This is the first countershaft in a robot's forearm roll drive, running in oil. Measure z from the gear case's floor.

It turns in two cylindrical roller bearings, 15 x 35 x 11, at z −11 to 0 and z 76 to 87; leave about 0.4 mm of end play between them. A wheel with a 20 mm keyed bore (key 6 x 6 x 12) brings the torque in at z 4 to 18. The shaft must drive a 76-tooth wheel of module 2, 93 mm away, whose face runs from z 22 to 42. From z 43 to 73 the output wheel's teeth pass 23 mm from this shaft's axis.

Torque is 51 N m rated and 121 N m at peak, in both directions, at up to 630 r/min. Quantity: 1,500 a year.

The centre distance fixes the pinion: 2 × 93 / 2 − 76 = 17 teeth, 34 mm on the pitch circle. That is too small to key onto a useful shaft, so pinion and shaft are one piece.

At peak the tooth force is 121 / 0.017 = 7.1 kN. Over the 20 mm of shared face that is about 590 MPa at the root (form factor 0.30), and 250 at the rated torque. This calls for case-hardened 16MnCr5. The blank is turned, keyseated, hobbed, hardened and ground.

The teeth run from z 18 to 42. Their front end is also the shoulder for the input wheel. That wheel's seat is ground to 20.04, a press fit, since the torque reverses and would work a loose key. Behind the teeth the shaft stays 20 mm thick, well clear of the output wheel. The front bearing's shoulder stands at z 0.4, which gives the end play.

CAD program (FreeCAD, mm):

```python
"""Pinion shaft 4b."""

import math
import FreeCAD as App
import Part
from FreeCAD import Vector

UP = Vector(0, 0, 1)
FRONT = Vector(1, 0, 0)
KEY = {14: (5, 3, 2.3), 20: (6, 3.5, 2.8), 24: (8, 4, 3.3), 30: (8, 4, 3.3)}  # DIN 6885: width, depth in the shaft, depth in the hub
K5 = 0.01  # on a small shaft, under a bearing
S6 = 0.04  # on a countershaft, under a wheel whose torque reverses


def polar(r, angle):
    return Vector(r * math.cos(math.radians(angle)), r * math.sin(math.radians(angle)), 0)


def turned(start, outside, edge=0.5):
    """A turned shape along z: steps of (diameter, up to z) from start, with all outer corners chamfered."""
    diameters = [0] + [d for d, _ in outside] + [0]
    line, z0 = [(0, start)], start
    for k, (d, z1) in enumerate(outside):
        r = d / 2
        rises = [(d - diameters[j]) / 2 for j in (k, k + 2)]
        c0, c1 = [min(edge, rise) if rise > 0.2 else 0 for rise in rises]
        line += [(r - c0, z0), (r, z0 + c0), (r, z1 - c1), (r - c1, z1)]
        z0 = z1
    line.append((0, z0))
    # drawn on the -x side, so that the seam falls in a tooth gap
    points = [Vector(-r, 0, z) for r, z in dict.fromkeys(line)]
    section = Part.Face(Part.makePolygon(points + points[:1]))
    return section.revolve(Vector(0, 0, 0), UP, 360)


def hobbed(blank, module, teeth, z0, z1, backlash):
    """Cuts involute teeth of 20 degrees into the blank, with a tooth on +x."""
    pitch = module * teeth
    base = pitch / 2 * math.cos(math.radians(20))
    root = pitch / 2 - 1.25 * module
    tip = pitch / 2 + module + 0.1

    def involute(r):
        a = math.acos(min(base / r, 1))
        return math.degrees(math.tan(a) - a)

    def half(r):
        return 90 / teeth + math.degrees(backlash / pitch) + involute(r) - involute(pitch / 2)

    low, edges = max(base, root), []
    radii = [low + (tip - low) * f for f in (0, 0.1, 0.35, 0.65, 1)]
    for k in range(teeth):
        middle, next_middle = (k + 0.5) * 360 / teeth, (k + 1.5) * 360 / teeth
        left, right = [[polar(r, middle + s * half(r)) for r in [root] + radii] for s in (-1, 1)]
        splines = []
        for flank in (left, right):
            curve = Part.BSplineCurve()
            curve.interpolate(flank[1:])
            splines.append(curve.toShape())
        edges.append(splines[0])
        if low > root:
            edges.append(Part.makeLine(left[1], left[0]))
        edges.append(Part.makeLine(left[0], right[0]))
        if low > root:
            edges.append(Part.makeLine(right[0], right[1]))
        edges.append(splines[1])
        edges.append(Part.makeLine(right[-1], polar(tip, next_middle - half(tip))))

    outline = Part.Face(Part.Wire(edges))
    outline.translate(Vector(0, 0, z0))
    toothed = outline.extrude(UP * (z1 - z0))
    gaps = Part.makeCylinder(tip + 1, z1 - z0, Vector(0, 0, z0)).cut(toothed)
    return blank.cut(gaps)


def key_slot(d, length, z):
    width, depth, _ = KEY[d]
    x, r, s = d / 2 - depth, width / 2, (length - width) / 2
    slot = Part.Wire([
        Part.makeLine(Vector(x, -r, z - s), Vector(x, -r, z + s)),
        Part.Arc(Vector(x, -r, z + s), Vector(x, 0, z + s + r), Vector(x, r, z + s)).toShape(),
        Part.makeLine(Vector(x, r, z + s), Vector(x, r, z - s)),
        Part.Arc(Vector(x, r, z - s), Vector(x, 0, z - s - r), Vector(x, -r, z - s)).toShape(),
    ])
    return Part.Face(slot).extrude(FRONT * (depth + 1))


CASE_FLOOR = -174
CASE_FACE = -250
CASE_DEPTH = CASE_FLOOR - CASE_FACE
MODULE, TEETH = 2, 17
PINION_Z0, PINION_Z1 = 18, 42
GROUND = 0.01  # what is off the thickness of a tooth with ground flanks
BEARING_B = (15, 35, 11)
KEY_B = (20, 12, 10)
END_PLAY = 0.4  # of each countershaft between the ribs of its two bearings; it comes off the front shoulder

shaft = turned(END_PLAY - BEARING_B[2], [
    (BEARING_B[0] + K5, END_PLAY),
    (KEY_B[0] + S6, PINION_Z0),
    (MODULE * (TEETH + 2), PINION_Z1),
    (20, CASE_DEPTH),
    (BEARING_B[0] + K5, CASE_DEPTH + BEARING_B[2]),
])
shaft = hobbed(shaft, MODULE, TEETH, PINION_Z0, PINION_Z1, GROUND)
shaft = shaft.cut(key_slot(*KEY_B))

result = shaft
Part.show(result)
```
